Along the outer side of a cart's roller lane runs a drive chain that needs a removable cover, which also carries the tray guide. Heights are from the roller axes and distances outward from the chain's middle plane: steel bars 18 mm out have M5 threads 12 below and 13 above, at 38, 241 and 317 mm either side of the lane's middle; a frame 25 below has M6 nuts 36 out, at 94 and 348. The chain reaches 26 above, a steel strip that holds it down lies from 27 to 33, and the guide's blocks stand on the cover at 36, with M6 screws 6 out at 261 and 297, pulled outward with up to 240 N at 135; trays pass 13 mm inward, and from 315 mm along, the guide flares outward by 20 degrees to 380. The strip hangs from the cover by M5 threads 6 out, at 28 either side. Seen from outside, a sounder sits right of the middle on M3 threads in the bars, 12 below and 12 above at 134 and 182; its lead passes level with the axes at 171, in a sleeve with a 9.6 mm head. 120 a year, indoors.

The faces to be joined lie on two levels with an upright between them, which is a Z: a lower flange on the frame, a web against the bars, and an upper flange over the chain. I bend it from 3 mm aluminium 5052-H32, light enough to lift off by hand at 750 mm long. The laser cuts every hole, so flange and web agree.

The upper flange ends 10 mm inward of the chain's middle and so stays behind the trays' path. At both mouths it is cut back along the flare, 1.5 mm behind the guide's face, so that a tray coming in askew meets the guide and not a sheet edge.

Aluminium this thin holds no good thread. The blocks' screws therefore pass through 6.6 mm holes into the steel strip below. The pull on the guide, 240 N x 99 mm = 24 N m, still bends the flange, and a pull test must prove it. The web also has holes for a sounder, but no slots for oiling the chain: between the bars' screws they would end on solid steel and let no oil through. The chain is oiled with the cover off and its drive switched off.

The model, in FreeCAD:

```python
"""Roller channel. x runs along the lane from its middle, -y points outward and z up; the roller axes lie at z = 630, the chain's middle plane at y = -527."""

import math

import FreeCAD as App
import Part
from FreeCAD import Vector

SHEET, BEND_R = 3, 3
DECK_X = 375
TIER_Z = 605
DECK_TOP = 666
FLANGE_Y = 575
WEB_Y = 548
BOLT_Y = 563
UPPER_BOLT_X = (-348, -94, 94, 348)
RAIL_STRAIGHT = 315
RAIL_X = 380
FLARE = 20
LANE_OUT = 514
MOUTH_GAP = 1.5
BRACKET_X = 279
BLOCK_SCREW_X = 18
BLOCK_SCREW_Y = 533
PLATE_X = (-BRACKET_X, 0, BRACKET_X)
PLATE_HOLES = [(x, z) for x in (-38, 38) for z in (618, 643)]
SOUNDER_X, SOUNDER_Z, SOUNDER_HOLES = 158, 630, (48, 24)
SOUNDER_LEAD_X = 171
SLEEVE_HEAD = 9.6
GUARD_SCREW_X = 28
CLEAR = {3: 3.4, 4: 4.5, 5: 5.5, 6: 6.6, 8: 9, 10: 11}
UP = Vector(0, 0, 1)
DOWN = Vector(0, 0, -1)
BACK = Vector(0, 1, 0)
SIDES = (-1, 1)


def grid(w, h, x=0, y=0):
    return [(x + i * w / 2, y + j * h / 2) for i in SIDES for j in SIDES]


def drill(shape, points, way, d, depth):
    return shape.cut([Part.makeCylinder(d / 2, depth, Vector(*p), way) for p in points])


def polygon(points):
    corners = [Vector(*p) for p in points]
    return Part.Face(Part.makePolygon(corners + corners[:1]))


def bend(y, z, r, start, end):
    """An arc of the section about (y, z), between two angles in degrees."""
    angles = [math.radians(a) for a in (start, (start + end) / 2, end)]
    return Part.Arc(*[Vector(-DECK_X, y + r * math.cos(a), z + r * math.sin(a)) for a in angles]).toShape()


def path(*points):
    """Straight edges of the section through (y, z) points."""
    ends = [Vector(-DECK_X, y, z) for y, z in points]
    return [Part.LineSegment(a, b).toShape() for a, b in zip(ends, ends[1:])]


WEB_IN = WEB_Y - SHEET
PLATE_SCREWS = [(x + dx, z) for x in PLATE_X for dx, z in PLATE_HOLES]
SOUNDER_SCREWS = grid(*SOUNDER_HOLES, SOUNDER_X, SOUNDER_Z)
BLOCK_SCREWS = [(s * BRACKET_X + i * BLOCK_SCREW_X, -BLOCK_SCREW_Y) for s in SIDES for i in SIDES]
GUARD_SCREWS = [(s * GUARD_SCREW_X, -BLOCK_SCREW_Y) for s in SIDES]


def behind_flare(x):
    """Just behind the outer rail's guiding face, where it flares."""
    return -LANE_OUT - (x - RAIL_STRAIGHT) * math.tan(math.radians(FLARE)) - MOUTH_GAP


def clear_mouths(shape, z, height):
    """Cuts back what would stand in a tray's way at both mouths of the lane."""
    for s in SIDES:
        wedge = polygon([
            (s * RAIL_STRAIGHT, behind_flare(RAIL_STRAIGHT), z),
            (s * RAIL_X, behind_flare(RAIL_X), z),
            (s * RAIL_X, behind_flare(RAIL_STRAIGHT), z),
        ])
        shape = shape.cut(wedge.extrude(UP * height))
    return shape


# Centres of the lower and the upper bend
low_y, low_z = -WEB_Y - BEND_R, TIER_Z + SHEET + BEND_R
top_y, top_z = -WEB_IN + BEND_R, DECK_TOP - SHEET - BEND_R
lip_y = -LANE_OUT - SHEET

section = Part.Wire([
    *path((-FLANGE_Y, TIER_Z), (low_y, TIER_Z)),
    bend(low_y, low_z, BEND_R + SHEET, -90, 0),
    *path((-WEB_IN, low_z), (-WEB_IN, top_z)),
    bend(top_y, top_z, BEND_R, 180, 90),
    *path((top_y, DECK_TOP - SHEET), (lip_y, DECK_TOP - SHEET), (lip_y, DECK_TOP), (top_y, DECK_TOP)),
    bend(top_y, top_z, BEND_R + SHEET, 90, 180),
    *path((-WEB_Y, top_z), (-WEB_Y, low_z)),
    bend(low_y, low_z, BEND_R, 0, -90),
    *path((low_y, TIER_Z + SHEET), (-FLANGE_Y, TIER_Z + SHEET), (-FLANGE_Y, TIER_Z)),
])

channel = Part.Face(section).extrude(Vector(2 * DECK_X, 0, 0))
channel = clear_mouths(channel, DECK_TOP - SHEET, SHEET)
channel = drill(channel, [(x, -BOLT_Y, TIER_Z) for x in UPPER_BOLT_X], UP, CLEAR[6], SHEET)
channel = drill(channel, [(x, -WEB_Y, z) for x, z in PLATE_SCREWS], BACK, CLEAR[5], SHEET)
channel = drill(channel, [(x, -WEB_Y, z) for x, z in SOUNDER_SCREWS], BACK, CLEAR[3], SHEET)
channel = drill(channel, [(SOUNDER_LEAD_X, -WEB_Y, SOUNDER_Z)], BACK, SLEEVE_HEAD + 0.4, SHEET)
channel = drill(channel, [(x, y, DECK_TOP) for x, y in BLOCK_SCREWS], DOWN, CLEAR[6], SHEET)
channel = drill(channel, [(x, y, DECK_TOP) for x, y in GUARD_SCREWS], DOWN, CLEAR[5], SHEET)

result = channel
Part.show(result)
```
